This is the push key for a cleaning robot's control panel: a finger presses it and it works a small switch below.

Take the underside of the deck as zero, up positive. The key moves in a round hole of 16.5 mm that runs from 0 up to +4.8, where its top should be flush. The switch's plunger is 3.5 mm across and its top rests at −1.2. It needs 1.6 N and travels 0.3 mm. The switch's body, 6 mm square, ends at −2.0, and its circuit board lies at −5.5. A second key sits 24 mm away, centre to centre.

The key must not fall out when the robot is turned over, and it goes in from below before the board is fitted. Expect damp fingers and daily use. Two go in each robot, so 100,000 a year.

One moulded cap can do everything here: show a face, guide itself, stay captive and press the switch. I choose polycarbonate, polished, since the top is a visible gloss surface.

The cap is 16 mm across, so it has 0.25 mm of play all round in its hole. It is hollow with walls of about 1.5 mm; a solid cap would sink on the visible face. A 3 mm stem in the middle reaches down to the plunger at −1.2. A solid stem, with its draft, would be 3.2 mm thick where it meets the 1.6 mm top, twice the wall, and would leave a sink mark in the middle of the gloss face. So the stem is a cross of two ribs, 3 mm wide and 0.8 mm thick at the root, which is half the wall. Where they cross they measure 1.1 mm from corner to corner, still less than the wall.

A flange 18.4 mm across overlaps the hole by almost 1 mm all round and keeps the key in. It sits 0.2 mm below the deck, so the switch's own spring holds the key up and the flange doesn't preload it. Pressed fully, the flange still stays 3.8 mm above the circuit board. The gate goes on this flange, where nobody sees it.

The part in FreeCAD (millimetres):

```python
"""Key. Its axis is the z axis, up is +z, and the deck's underside, the brief's zero, lies at z = 70."""

import FreeCAD as App
import Part
from FreeCAD import Vector

CEILING = 70
KEY_D = 16
KEY_PLAY = 0.2
BEZEL_TOP = 74.8
KEY_BOARD_Z = 63.3
KEY_BOARD_T = 1.2
TACT_H = 4.3


def turned(profile):
    """Revolves (radius, z) points about the z axis."""
    points = [Vector(r, 0, z) for r, z in profile]
    face = Part.Face(Part.makePolygon(points + points[:1]))
    return face.revolve(Vector(0, 0, 0), Vector(0, 0, 1), 360)


def rectangle(wide, thick, z):
    """A rectangular wire at height z, centred on the z axis."""
    x, y = wide / 2, thick / 2
    return Part.makePolygon([Vector(-x, -y, z), Vector(x, -y, z), Vector(x, y, z), Vector(-x, y, z), Vector(-x, -y, z)])


r, stem, collar = KEY_D / 2, KEY_BOARD_Z + KEY_BOARD_T + TACT_H, CEILING - KEY_PLAY
key = turned([(0, BEZEL_TOP - 1.6), (r - 1.6, BEZEL_TOP - 1.6), (r - 1.5, collar - 1.2), (r + 1.2, collar - 1.2), (r + 1.2, collar), (r, collar),
              (r - 0.1, BEZEL_TOP - 0.3), (r - 0.4, BEZEL_TOP), (0, BEZEL_TOP)])

# the stem: two crossed ribs, half as thick as the top, so that its face doesn't sink
rib = Part.makeLoft([rectangle(2.9, 0.7, stem), rectangle(3, 0.8, BEZEL_TOP - 1.6)], True)
for turn in (0, 90):
    key = key.fuse(rib.rotated(Vector(0, 0, 0), Vector(0, 0, 1), turn))

result = key.removeSplitter()
Part.show(result)
```
